A counter-top slicing machine has an upright steel plate, 12 mm thick, that carries a sliding column. The plate's front end overhangs the frame and needs a levelling foot of its own, and this piece joins the two. The plate's lower edge is 55 mm above the stand, and the foot with its lock nut needs the lowest 25 mm. The foot's axis is upright, 17 mm to the left of the plate's left face, and its threaded bush is 16 mm across and 30 mm long. To the right, a water bath's wall stands 18 mm from the plate's right face. If the stand is uneven the foot may carry 900 N. Fat and wash water reach the place. We need 300 a year.

The foot stands beside the plate, so the piece is a short bracket under the plate's edge. The 30 mm between the lower edge and the foot's room is a stock size of square tube: 30 x 30 x 2 in 304, which welds to the plate and stands the washing.

It is sawn 60 mm long. That leaves 18 mm of tube to the left of the foot's axis, and 13 mm past the plate's right face for the weld. One 16 mm hole through both walls takes the bush, so the foot is held at two heights and can't rock in a single thin wall. The hole's edge stays 9 mm clear of the plate.

With open ends, fat would lodge round the bush, which leaves only 5 mm on either side for cleaning. So each end has a cap of 1.5 mm 304 sheet, 29 x 29 mm with its corners rounded to 3.5 mm, welded all round; that still leaves 3.5 mm to the bath. The bush is welded all round at both walls too, or water would seep past it into the closed tube and stay there. The lower weld is ground flush, so that the foot's lock nut seats on the bush.

The load is light: 900 N x 23 mm to the plate's middle is 20.7 N m, and on 1,810 mm³, with the tube's rounded corners, that is under 12 MPa.

The model, in FreeCAD:

```python
"""Foot stub. The stand is at z = 0, the plate's left and right faces are at x = -265 and -253, and the tube's middle is at y = 0."""

import FreeCAD as App
import Part
from FreeCAD import Vector

BOX, BOX_WALL, BOX_Z = 30, 2, 25
BOX_TOP = BOX_Z + BOX
STUB_X = (-300, -240)
STUB_FOOT_X = -282
FOOT_BUSH_D = 16
CAP_T, CAP_INSET = 1.5, 0.5  # the caps' edges stand in from the tube's faces, for the weld


def rounded_bar(x0, x1, y0, y1, z0, z1, radius):
    """A bar along x, with its four long edges rounded."""
    bar = Part.makeBox(x1 - x0, y1 - y0, z1 - z0, Vector(x0, y0, z0))
    return bar.makeFillet(radius, [e for e in bar.Edges if e.BoundBox.XLength > 0.1])


def box_tube(x0, x1, y):
    outer = rounded_bar(x0, x1, y - BOX / 2, y + BOX / 2, BOX_Z, BOX_TOP, 2 * BOX_WALL)
    inner = rounded_bar(x0, x1, y - BOX / 2 + BOX_WALL, y + BOX / 2 - BOX_WALL, BOX_Z + BOX_WALL, BOX_TOP - BOX_WALL, BOX_WALL)
    return outer.cut(inner)


stub = box_tube(*STUB_X, 0)
for x in (STUB_X[0] - CAP_T, STUB_X[1]):  # caps, welded all round
    cap = rounded_bar(x, x + CAP_T, CAP_INSET - BOX / 2, BOX / 2 - CAP_INSET, BOX_Z + CAP_INSET, BOX_TOP - CAP_INSET, 2 * BOX_WALL - CAP_INSET)
    stub = stub.fuse(cap)
stub = stub.removeSplitter()
stub = stub.cut(Part.makeCylinder(FOOT_BUSH_D / 2, BOX, Vector(STUB_FOOT_X, 0, BOX_Z)))  # the bush is welded in all round at both walls, flush below

result = stub
Part.show(result)
```
